- The sliding lower half of a powered shank; it carries the left foot of a walking trainer.
- Datum: the ankle's axis, heights upward.
- Above, it slides in a lined channel for a 30 × 20 section. The channel's mouth lies 70 to 240 mm up as the length changes, 6 mm inside the end of its housing, and 50 mm of the bar must stay in it. The channel's housing reaches 29 mm behind the bar's centre.
- A drive peg, 8 × 12, enters the outer face 286 mm up.
- The foot hangs on a 16 mm pin by a 12 mm tongue. The tongue's stop faces meet a flat 17 mm above the axis.
- A 10 mm plunger presses the tongue 42 mm behind the axis. Its spring is 14 mm across and 95 long as fitted, 108.5 free, set by an M16 × 1.5 screw.
- A 2 mm thick clip for the foot's cable sits on the rear face, 25 mm up, under an M4 × 6 screw. A second M4 hole for it, 37 mm up in the front face, is plugged by a like screw.
- 100 N sideways at the sole, 70 mm below the axis.
- 100 a year; it swings, so mass counts.

At full length, 100 N at the sole bends the bar at the channel's mouth with 31 N m. I can therefore hollow it: a groove 15 wide and 14 deep leaves 26 MPa there, far below what 7075 bears. The bar reaches 294 mm up, which keeps about 54 mm in the channel.

The lower end is a fork with a 12.2 mm slot and two 3.9 mm ears. The slot's flat roof, 17 mm above the axis, is the stop in both directions.

The spring needs a straight bore 42 mm behind the axis, so a 20 mm square barrel grows from the bar there. Its front face is at 32 mm, 3 mm clear of the housing when the leg is shortest. Bores of 14.5 and 10 mm are drilled from its top, and the upper 19 mm is tapped M16 × 1.5, drawn as a plain 16 mm bore. The thread leaves a 2 mm wall, the thinnest place. The clip's rear hole opens into the plunger's bore through a 5 mm wall; its screw goes 4 mm in, and a longer one would jam the plunger. So would the same screw without the clip, as it goes 6 mm in: if the clip moves to the front hole, two 0.8 mm washers must take its place under the rear screw, which then goes 4.4 mm in.

Milling from one block avoids any joint between barrel and fork.

CAD program (build123d, mm):

```python
"""Left shank bar."""

import functools
import math
from build123d import *

UP, DOWN, FORE, AFT = (0, 0, 1), (0, 0, -1), (0, -1, 0), (0, 1, 0)
ALONG, BACK = (1, 0, 0), (-1, 0, 0)


def tan(degrees):
    return math.tan(math.radians(degrees))


def pair(half, middle=0):
    return (middle - half, middle + half)


THIGH_RANGE = (370, 490)
SHANK_RANGE = (420, 590)
BAR_W = 30
BAR_T = 20
BAR_MID = 17
BAR_HOME = 56
PEG_L = 8
PEG_W = 12
PEG_FROM_END = 8
PEG_TRAVEL = SHANK_RANGE[1] - SHANK_RANGE[0]
PEG_AT = {"hip": PEG_FROM_END + PEG_TRAVEL - (THIGH_RANGE[1] - THIGH_RANGE[0]), "knee": PEG_FROM_END}  # from the bar's upper end to the middle of the drive peg; this bar takes the knee's
ANKLE_H, ANKLE_PIN_D, ANKLE_ROOF, ANKLE_HALF, ANKLE_BUTTON, ANKLE_CLIP, TONGUE_T, EAR_R = 70, 16, 17, 28, 37, 25, 12, 15
CLEVIS = pair(TONGUE_T / 2 + 0.1, BAR_MID)
SPRING_Y = 42
BARREL_HALF = 10
BARREL_TOP = 147
SPRING_BORE = 14.5
PLUNGER_D = 10
PLUNGER_SEAT = 33
SETTER_D = 16
SETTER_THREAD = 19


def block(xs, ys, zs, mode=Mode.ADD):
    with Locations(tuple(sum(span) / 2 for span in (xs, ys, zs))):
        Box(*(abs(span[1] - span[0]) for span in (xs, ys, zs)), mode=mode)


def facing(points, into):
    """A place at each point, with its -z along into."""
    return [Plane(point, z_dir=-Vector(into)).location for point in points]


def holes(points, into, diameter, depth):
    with Locations(*facing(points, into)):
        Cylinder(diameter / 2, depth, align=(Align.CENTER, Align.CENTER, Align.MAX), mode=Mode.SUBTRACT)


def bend_at(before, corner, after):
    """Start, middle and end of the arc that rounds a corner, each with the way to its left."""
    here = Vector(*corner[:2])
    come, go = (here - Vector(*before[:2])).normalized(), (Vector(*after[:2]) - here).normalized()
    turn = math.degrees(math.atan2(come.cross(go).Z, come.dot(go)))
    radius = math.copysign(corner[2], turn)
    lefts = [come.rotate(Axis.Z, 90 + turn * share) for share in (0, 0.5, 1)]
    centre = here - come * radius * tan(turn / 2) + lefts[0] * radius
    return [(centre - left * radius, left) for left in lefts]


def outline(corners, plane=Plane.XY):
    """A closed outline through corners (x, y) or (x, y, radius)."""
    stops = [[point for point, _ in bend_at(corners[k - 1], corner, corners[(k + 1) % len(corners)])] if len(corner) > 2 else [Vector(*corner)] for k, corner in enumerate(corners)]
    with BuildSketch(plane) as sketch:
        with BuildLine():
            for k, points in enumerate(stops):
                Line(stops[k - 1][-1], points[0])
                if len(points) > 1:
                    ThreePointArc(*points)
        make_face()
    return sketch.sketch


def window(xs, ys, radius, plane=Plane.XY):
    return outline([(xs[0], ys[0], radius), (xs[1], ys[0], radius), (xs[1], ys[1], radius), (xs[0], ys[1], radius)], plane)


def sliding_bar(top, foot, peg):
    """The grooved bar that slides in the channel, with the socket for the drive peg."""
    inner, outer = pair(BAR_T / 2, BAR_MID)
    extrude(outline([(top, -BAR_W / 2, 3), (foot, -BAR_W / 2), (foot, BAR_W / 2), (top, BAR_W / 2, 3)], Plane.XY.offset(inner)), BAR_T)
    extrude(window((top + peg + 12, foot - 15), pair(7.5), 7, Plane.XY.offset(inner)), 14, mode=Mode.SUBTRACT)
    extrude(window(pair(PEG_L / 2, top + peg), pair(PEG_W / 2), 3.5, Plane.XY.offset(outer)), -8, mode=Mode.SUBTRACT)


BARREL_MOUTH = [(-BARREL_TOP, SPRING_Y, BAR_MID)]
DRILL_POINT = 90 - 118 / 2  # slope of a drilled floor


@functools.cache
def make_left_shank_bar():
    """x runs down and is 0 at the ankle's axis, y rearward, z outward with the bar's middle at 17; the spring's barrel passes behind the channel's housing."""
    inner, outer = pair(BAR_T / 2, BAR_MID)
    near, far = pair(BARREL_HALF, SPRING_Y)
    barrel = [(-62, BAR_W / 2), (-52, BAR_W / 2, 8), (-52, near, 8), (-BARREL_TOP, near), (-BARREL_TOP, far), (-ANKLE_ROOF, far)]
    ears = [(-ANKLE_ROOF, EAR_R, 3.5), (EAR_R, EAR_R, EAR_R - 0.5), (EAR_R, -EAR_R, EAR_R - 0.5), (-ANKLE_ROOF, -EAR_R, 3.5)]
    front = [(-ANKLE_ROOF, -ANKLE_HALF), (-45, -ANKLE_HALF, 5), (-58, -BAR_W / 2, 7), (-62, -BAR_W / 2)]
    with BuildPart() as bar:
        extrude(outline(barrel + ears + front, Plane.XY.offset(inner)), BAR_T, UP)
        sliding_bar(BAR_HOME + ANKLE_H - SHANK_RANGE[0], -62, PEG_AT["knee"])
        block((-ANKLE_ROOF, ANKLE_ROOF), pair(ANKLE_HALF), CLEVIS, Mode.SUBTRACT)
        holes([(0, 0, outer)], DOWN, ANKLE_PIN_D, BAR_T)
        for diameter, depth in ((SETTER_D, SETTER_THREAD), (SPRING_BORE, BARREL_TOP - PLUNGER_SEAT), (PLUNGER_D, BARREL_TOP)):
            holes(BARREL_MOUTH, ALONG, diameter, depth)
        with Locations(*facing([(-PLUNGER_SEAT, SPRING_Y, BAR_MID)], BACK)):
            Cone(SPRING_BORE / 2, 0, SPRING_BORE / 2 * tan(DRILL_POINT), align=(Align.CENTER, Align.CENTER, Align.MIN), mode=Mode.SUBTRACT)
        holes([(-ANKLE_BUTTON, -ANKLE_HALF, BAR_MID)], AFT, 4, 10)
        holes([(-ANKLE_CLIP, far, BAR_MID)], FORE, 4, BARREL_HALF)
    return bar.part


result = make_left_shank_bar()
```
